- Job: a pen-held hand tool that wipes liquid into an even film on agar gel. It is the whole product.
- Datum: the line where the working edge touches the gel.
- Dish: 85 mm bore, rim 10 mm above the datum. The edge must sweep at least 45 mm to and fro with the handle 20 degrees above level, and wipe at least 50 mm wide.
- Fingers: 130 mm behind the datum, in wet gloves. Grip 6 to 12 mm thick, with at least 90 mm of handle behind them.
- Load: 0.5 N spread along the edge, which stays straight within 0.3 mm and gives less than 5 mm; 2 N at worst, without lasting bend.
- Environment: 4 °C upward, steam at 121 °C, ethanol, detergent, dilute bleach.
- Limits: 270 mm long, 10 g.
- Tooling opens one way, without slides.
- 1,000,000 a year, mostly thrown away after one use.

A million cheap tools a year that must survive steam point to one injection moulding in medical polypropylene.

The working edge is a 4.5 mm round bar held at both ends by two legs, so it sags only about 0.04 mm under 0.5 N. At 60 mm over its ball corners, the head still sweeps about 52 mm in the dish, because it is bent 15 degrees down from the handle and its legs pass over the rim. A straight tool would manage 42 mm.

The round neck sees 2 N × 52 mm / 8.9 mm³ = 12 MPa in bending, under half of yield.

Behind it, four ribs form a cross 9 mm wide. It is stiff in every direction, cannot roll easily in a glove, and is nowhere thicker than the bar, so it doesn't slow the cooling. The ribs have 5 degrees of draft a side. The triangle's inner corners are rounded to 0.5 mm, because sharp creases in the tilted head would trap the mould's steel.

The model, in build123d:

```python
"""Spreader.

The origin is the middle of the bar's axis, ROD / 2 above the line where the bar touches the gel.
The handle is drawn level, along Y; in use it rises 20 degrees.
"""

import math
from build123d import *

LENGTH = 240  # overall, along the handle
HEAD_W = 60  # over the ball corners; lies flat in a 90 or 150 mm Petri dish
ROD = 4.5  # bar, legs and neck
CORNER = 60  # degrees: the head is equilateral
WINDOW_R = 0.5  # in the window's corners: sharp ones would lock in the mould
NECK_L = 4  # round, from the apex
RAMP_L = 6.5  # over which the ribs grow out of the neck
BEND = 15  # degrees between head and handle, to clear the dish's rim
BEND_R = 6  # on the centre line
SPAN = 9  # across the ribs
RIBS = 4
RIB = 2.2  # thickness at the round edge
RIB_DRAFT = 5  # degrees a side
ROOT_R = 0.8  # between the ribs
END_DRAFT = 1  # degrees each way from the parting line
BAR_L = HEAD_W - ROD
APEX = BAR_L / 2 * math.tan(math.radians(CORNER))
SHOULDER = APEX + NECK_L + RAMP_L
HEAD = Rot(BEND, 0, 0)
BEND_AT = (HEAD * Pos(0, SHOULDER, -BEND_R)).position
HANDLE_Y, HANDLE_Z = BEND_AT.Y, BEND_AT.Z + BEND_R
END_Y = LENGTH - ROD / 2


def on_head(x, y):
    """A point in the plane of the head."""
    return (HEAD * Pos(x, y)).position


def across(y, z=0):
    """The place of a section that faces along Y."""
    return Pos(0, y, z) * Rot(-90, 0, 0)


def cross_section():
    """The handle's section: drafted ribs with round edges and filleted roots."""
    draft = math.radians(RIB_DRAFT)
    x, y = (SPAN - RIB) / 2 + RIB / 2 * math.sin(draft), RIB / 2 * math.cos(draft)
    root = y + x * math.tan(draft)
    with BuildSketch() as rib:
        with BuildLine():
            Polyline((x, y), (0, root), (0, -root), (x, -y))
            ThreePointArc((x, -y), (SPAN / 2, 0), (x, y))
        make_face()
    with BuildSketch() as cross:
        with PolarLocations(0, RIBS):
            add(rib.sketch)
        fillet(cross.vertices().sort_by_distance((0, 0, 0))[:RIBS], ROOT_R)
    return cross.sketch


def neck_section(cross):
    """The neck's circle, with an arc for each edge of the cross, so that all four ramps run straight."""
    with BuildSketch() as neck:
        with BuildLine():
            for edge in cross.edges():
                ThreePointArc([(edge @ t).normalized() * ROD / 2 for t in (0, 0.5, 1)])
        make_face()
    return neck.sketch


left, right, apex = on_head(-BAR_L / 2, 0), on_head(BAR_L / 2, 0), on_head(0, APEX)
cross = cross_section()
with BuildPart() as spreader:
    # Bar and legs, with ball corners
    for start, end in ((left, right), (right, apex), (apex, left)):
        outward = (end - start).cross(Plane(HEAD).z_dir)
        with BuildSketch(Plane(start, x_dir=outward, z_dir=end - start)):
            Circle(ROD / 2)
        extrude(amount=(end - start).length)
    with Locations(Pos(left) * HEAD, Pos(right) * HEAD):
        Sphere(ROD / 2)
    # Neck
    with BuildSketch(HEAD * across(APEX)):
        Circle(ROD / 2)
    extrude(amount=NECK_L)
    # Corners of the window
    creases = spreader.edges().filter_by(GeomType.ELLIPSE)
    fillet([edge for edge in creases if edge.center().Y < apex.Y - ROD / 4], WINDOW_R)
    # Ramps from the round neck up to the ribs
    with BuildSketch(HEAD * across(APEX + NECK_L)):
        add(neck_section(cross))
    with BuildSketch(HEAD * across(SHOULDER)):
        add(cross)
    loft()
    # Bend
    with BuildSketch(across(HANDLE_Y, HANDLE_Z)):
        add(cross)
    revolve(axis=Axis(BEND_AT, (1, 0, 0)), revolution_arc=BEND)
    # Handle, its end drafted toward both mould halves
    with BuildSketch(across(HANDLE_Y, HANDLE_Z)):
        add(cross)
    extrude(amount=END_Y - HANDLE_Y)
    for angle in (END_DRAFT, -END_DRAFT):
        split(bisect_by=Plane(across(END_Y, HANDLE_Z) * Rot(angle, 0, 0)), keep=Keep.BOTTOM)

result = spreader.part
```
